Under each motor of a washing drone is a round metal housing with a circuit board inside, open at the bottom. It needs a lid.

- Housing rim: flat, 77.4 mm outside diameter.
- Four M3 threads on a 34 mm radius, 90° apart.
- A rubber gasket lies between, 75.4 mm outside, 58.4 mm inside and 1 mm thick. It must end up 0.8 mm thick however hard the screws are turned.
- The housing warms and cools, so it has to breathe. A stick-on membrane, 12.7 mm across, goes on the inside at the centre and needs an opening behind it.
- Spray from below, knocks in transport, -15 to 50 °C.
- Six per aircraft, 3,000 a year.

At 3,000 a year a moulding pays for its tool and brings the gasket's stop with it. Polycarbonate stays tough at -15 °C, when a lid is most likely to crack from a knock.

The stop is a lip round the edge, 0.8 mm high and about 0.7 mm wide. It seats on the metal rim just outside the gasket, so the rubber at the edge is pressed by 20%. At the screws a lip alone misses the brief: they stand 4 mm inside it with only rubber beneath them, and an M3 screw at 0.3 N m pulls with about 500 N, enough to bend the lid there by more than the 0.8 mm gap if the rubber did not resist, so the gasket is squeezed well past 20%. Each screw hole therefore has a collar 5.4 mm across and 0.8 mm high on the gasket's side, which seats on the metal round the thread. The 500 N on its 13.8 mm² make 36 MPa, and polycarbonate yields at about 60; the driver is set to 0.3 N m, as from 0.5 N m the collar itself would yield. So the brief's "however hard" is met only below 0.5 N m, and whoever refits a lid needs a set driver too. The gasket's designer is asked for screw holes of 5.6 mm, which leave 0.9 mm of rubber outside them. A bonded seal, 1 mm thick, goes under each screw head, as the rubber no longer seals round the screw; an M3 x 8 screw still reaches 4.2 mm into the housing. The lid is 77.2 mm across, which keeps it within the housing.

The wall is 2 mm throughout. The middle is dished outward by 1.5 mm, with a flat 50 mm across that takes the membrane; a 4 mm hole behind it lets air through. Four 3.4 mm holes clear the screws.

CAD program (CadQuery, mm):

```python
"""Pod cover. z = 0 is the face on the gasket; the lip round it and the collars at the screws seat on the pod."""

import math
import cadquery as cq

CLEAR = {3: 3.4, 4: 4.5, 6: 6.4}  # clearance holes
POD_R = 39
COVER_VENT_D = 4
POD_SCREW_R = 34
GASKET_FITTED = 0.8
COVER_T = 2
COVER_DISH = 1.5
COVER_COLLAR_D = 5.4  # the screws are tightened on these collars, which set the gasket's squeeze


def polar(r, degrees):
    return r * math.cos(math.radians(degrees)), r * math.sin(math.radians(degrees))


POD_HOLES = [polar(POD_SCREW_R, 45 + 90 * k) for k in range(4)]
C = 0.5

r, dish = POD_R - 0.4, COVER_DISH
result = (
    cq.Workplane("XZ")
    .polyline([(0, -dish), (25, -dish), (28, 0), (r - 0.8, 0), (r - 0.7, GASKET_FITTED), (r - 0.05, GASKET_FITTED), (r, 0),
               (r - 0.1, C - COVER_T), (r - 0.1 - C, -COVER_T), (28.5, -COVER_T), (25.5, -COVER_T - dish), (0, -COVER_T - dish)])
    .close()
    .revolve(360, (0, 0, 0), (0, 1, 0))
    .copyWorkplane(cq.Workplane("XY", origin=(0, 0, GASKET_FITTED)))
    .pushPoints(POD_HOLES)
    .circle(COVER_COLLAR_D / 2)
    .extrude(-GASKET_FITTED)
    .pushPoints(POD_HOLES)
    .hole(CLEAR[3])
    .pushPoints([(0, 0)])
    .hole(COVER_VENT_D)  # under the breather
)
```
